Two free wheels of a pool cleaner turn on this fixed cross member, in chlorinated water. From the machine's middle, it is carried on each side in a bushing from 148.7 to 160 mm, whose bore widens outward from 13.0 to 13.2 mm; each wheel's hub has a 13.1 mm bore from 171 to 195 mm, then a 1 mm washer, and the tread's middle is at 194.5 mm. A push-in plug with 10.4 mm flexible fins, 21.5 mm long, must hold in each end and keep the wheel on. At worst, one wheel takes the full 160 N of a machine set down with water in it; 20,000 a year are needed.

The tube bears on the narrow inner end of the bushing, 45.8 mm from the load, so the bending moment is 160 × 45.8 = 7,300 N mm. A tube of 12.7 mm with a 1.5 mm wall has a section modulus of 133 mm³, which gives 55 MPa, far below the yield of stainless steel.

The tube's 9.7 mm bore also bends the plug's fins, so the ends need no thread, groove or cross hole. A solid bar would need drilling at both ends and weigh about 400 g instead of 166 g.

Grade 316 resists chlorinated water and gives the plastic hubs a hard surface to run on. The only operations are sawing to 393 mm, which leaves 0.5 mm beyond each washer so that the plug doesn't clamp the wheel, and deburring both ends inside and out, so that they don't shave the plug's fins or score the plastic bores.

The part in FreeCAD (millimetres):

```python
"""Front axle."""

import FreeCAD as App
import Part
from FreeCAD import Vector

AXLE_D = 12.7
AXLE_WALL = 1.5
FRONT_HUB_X = 171
SMALL_WASHER = (19, 1)
HUB_L = 24


def axle_end(hub_x):
    """An axle ends just outside its small washers."""
    return hub_x + HUB_L + SMALL_WASHER[1] + 0.5


hub_x = FRONT_HUB_X

end = axle_end(hub_x)
base = Vector(0, 0, -end)
outer = Part.makeCylinder(AXLE_D / 2, 2 * end, base)
bore = Part.makeCylinder(AXLE_D / 2 - AXLE_WALL, 2 * end, base)
tube = outer.cut(bore)

result = tube
Part.show(result)
```
